This part closes a small wheel gearbox in a toy and carries the outer ends of its shafts. Measure from the wheel axle along the gear line, and up from the base plate's face.

Three fixed 2 mm pins stand at 9, 18 and 28 mm, each 10.3 mm high. Their gears have tip radii of 6.8, 7.8 and 8.3 mm and end 9.1, 6.85 and 4.6 mm up. The 3 mm axle turns at 0 and ends 11.3 mm up; its gear has a 6.8 mm tip radius and ends at 9.35. A motor pinion of 2.6 mm radius at 38 mm ends at 8.25.

The plate has 2 mm pegs, 3 mm high, at (17.5, 12.2) and (30.5, -12.2), and 2.6 mm screws pass at (24, ±14). A shell lies 11.7 mm up.

With the wheel jammed, the pin at 9 mm takes 15 N sideways and the axle 11 N. The gears are greased. Make 200,000 a year.

Acetal suits a cover that is also a bearing: the steel axle runs directly in its 3.15 mm bore. It is moulded as a tub with 1.3 mm sides and a 1.5 mm roof, whose outside is 11.0 mm up. The axle's end stands 0.3 mm proud, so it can be backed when the wheel is pressed on.

Round the axle's gear the sides are thinned from the inside to 1.0 mm. At 1.3 mm they would clear this gear by only 0.13 mm, and the play in the bore takes 0.08 mm of that. The 0.05 mm left would be within the spread of the moulding, so the gear could scrape. The thinner sides clear it by 0.43 mm, which leaves 0.35 mm.

Three bosses hang from the roof to different depths, each ending 0.12 mm above its gear. They limit the gears' end play and hold the pins in 2.06 mm sockets. The shortest grip, between the lead-in and the chamfer on the pin's end, is about 0.6 mm. Even if the cover took all 15 N there, it would see 15 / (2 × 0.6) = 13 MPa.

Two lugs press onto the plate's pegs and keep the gears in until the gearbox is screwed down. Two ears, 1.2 mm thick, take those screws. The bores for pins, pegs and axle have a 0.3 mm lead-in, because three pins and an axle must enter together.

CAD program (build123d, mm):

```python
"""Drive cover. Origin on the wheel axle, x along the gear line. z = 0 is the far side of the 1.6 mm plate, so heights here are 1.6 more than from its face."""

from math import acos, copysign, cos, radians, tan
from build123d import *

THIN = 1.6
DRAFT, RIB_DRAFT = 1.0, 0.6
PLAY = 0.1
BIG = dict(d=2.6, length=8, head=4.9, high=2.2, pilot=2.0, hole=2.8, boss=5.2)  # tapping screw 2.6 x 8
LEAD_IN = 0.3  # chamfer at the mouth of a small bore
PIN_SEAT = 1.94
PIN_SLIP = 2.06
MODULE = 0.5
STAGES = [(8, 32), (10, 30), (10, 26), (10, 26)]
AXLE_D = 3
TRAIN = [sum(MODULE * (a + b) / 2 for a, b in STAGES[k:]) for k in range(5)]  # from the axle: motor, three clusters, axle
GEAR_W, GEAR_STEP, GEAR_LOW, CASE_ROOF, CASE_EAR_T = 1.9, 2.25, 1.9, 11.1, 1.2
GEAR_PIN = (-2.1, 11.9)  # from, to; pressed to the floor of its socket in the plate
CASE_EARS, CASE_PEGS, CASE_PEG_H = [(24, 14), (24, -14)], [(17.5, 12.2), (30.5, -12.2)], 3


def lean(height, angle=DRAFT):
    return abs(height) * tan(radians(angle))


def level(axis, h):
    """The sketch plane square to an axis: (y, z) along x, (x, z) along y, (x, y) along z."""
    return {"x": Plane.YZ.offset(h), "y": Plane.XZ.offset(-h), "z": Plane.XY.offset(h)}[axis]


def outline(corners, inset=0):
    """A polygon of (u, v, corner radius), drawn in by inset."""
    points = [Vector(u, v) for u, v, _ in corners]
    turn = copysign(1, sum(a.cross(b).Z for a, b in zip(points, points[1:] + points[:1])))
    bends = []
    for k, (point, (_, _, r)) in enumerate(zip(points, corners)):
        a, b = (point - points[k - 1]).normalized(), (points[(k + 1) % len(points)] - point).normalized()
        point += Vector(-a.Y - b.Y, a.X + b.X) * (turn * inset / (1 + a.dot(b)))
        r = r and max(r - inset * copysign(1, turn * a.cross(b).Z), 0.3)
        half = acos(a.dot(b)) / 2
        bends.append((point - a * r * tan(half), r and point + (b - a).normalized() * r * (1 / cos(half) - 1), point + b * r * tan(half)))
    edges = []
    for (start, middle, end), following in zip(bends, bends[1:] + bends[:1]):
        if start != end:
            edges.append(Edge.make_three_point_arc(start, middle, end))
        edges.append(Edge.make_line(end, following[0]))
    return Face(Wire(edges))


def lofted(axis, sections, ruled=True):
    """A solid through (height, flat face) sections."""
    return Solid.make_loft([level(axis, h) * face.outer_wire() for h, face in sections], ruled)


def prism(corners, axis, *steps):
    """An outline carried along an axis through (height, inset) steps."""
    return lofted(axis, [(h, outline(corners, inset)) for h, inset in steps])


def rod(axis, at, h0, h1, d, angle=0):
    """A cylinder from h0 to h1; with an angle it has its diameter at h1 and widens toward h0."""
    start, end = level(axis, h0).from_local_coords(at), level(axis, h1).from_local_coords(at)
    plane = Plane(start, z_dir=end - start)
    if angle:
        return Solid.make_cone(d / 2 + copysign(lean(h1 - h0, angle), angle), d / 2, abs(h1 - h0), plane)
    return Solid.make_cylinder(d / 2, abs(h1 - h0), plane)


def turned(profile, axis="z", at=(0, 0)):
    """A profile of (radius, height, corner radius) revolved about an axis."""
    origin, way = level(axis, 0).from_local_coords(at), Vector(*(float(axis == k) for k in "xyz"))
    across = Vector(0, 0, 1) if axis != "z" else Vector(1, 0, 0)
    return Solid.revolve(Plane(origin, across, across.cross(way)) * outline([(*p, 0)[:3] for p in profile]), 360, Axis(origin, way))


def cut(*shapes):
    add(shapes, mode=Mode.SUBTRACT)


def grow(*shapes, within=None):
    """Adds bosses and ribs, each trimmed to a skin if one is given."""
    add([shape & within if within else shape for shape in shapes])


def clearance(axis, at, h0, h1, screw=BIG):
    return rod(axis, at, h0, h1, screw["hole"])


def eased_bore(at, mouth, end, d):
    """A hole along z with a lead-in at its mouth."""
    r, way = d / 2, copysign(LEAD_IN, end - mouth)
    return turned([(0, mouth), (r + LEAD_IN, mouth), (r, mouth + way), (r, end), (0, end)], "z", at)


def gear_z(stage):
    return GEAR_LOW + stage * GEAR_STEP


CASE = [(-8.35, -7.5, 8.2), (TRAIN[2], -10.3, 20), (TRAIN[0] + 5.5, -10.3, 6), (TRAIN[0] + 5.5, 10.3, 6), (TRAIN[2], 10.3, 20), (-8.35, 7.5, 8.2)]


def case_lugs():
    """Round the two pegs that hold cover and plate together until the gearbox is screwed down."""
    with BuildSketch() as lugs:
        for u, v in CASE_PEGS:
            SlotCenterPoint((u, v - copysign(0.6, v)), (u, v), 4.2)
    return lugs.sketch


def peg_holes():
    return [eased_bore(at, THIN, THIN + CASE_PEG_H, PIN_SEAT) for at in CASE_PEGS]


roof = CASE_ROOF + 1.5
with BuildPart() as part:
    add(prism(CASE, "z", (THIN, 0), (roof, lean(roof, RIB_DRAFT))))
    with BuildSketch(Plane.XY.offset(THIN)):
        with Locations((CASE_EARS[0][0], 0)):
            SlotCenterToCenter(2 * CASE_EARS[0][1], 6.4, rotation=90)
    extrude(amount=CASE_EAR_T)
    extrude(Pos(0, 0, THIN) * case_lugs(), CASE_PEG_H, taper=DRAFT)
    cut(prism(CASE, "z", (THIN, 1.3), (CASE_ROOF, 1.3 + lean(CASE_ROOF, RIB_DRAFT))))
    cut(rod("z", (0, 0), THIN, CASE_ROOF, 14.45, RIB_DRAFT))  # thins the sides to 1.0 round the axle's gear
    for stage in (1, 2, 3):
        end = gear_z(stage) + GEAR_W + 0.27
        grow(rod("z", (TRAIN[stage], 0), GEAR_PIN[1] + 1, end, 3.8, RIB_DRAFT))
        cut(eased_bore((TRAIN[stage], 0), end, GEAR_PIN[1] + PLAY, PIN_SLIP))
    cut(eased_bore((0, 0), CASE_ROOF, roof, AXLE_D + 0.15), *peg_holes(), *(clearance("z", at, 0, 4) for at in CASE_EARS))

result = part.part
```
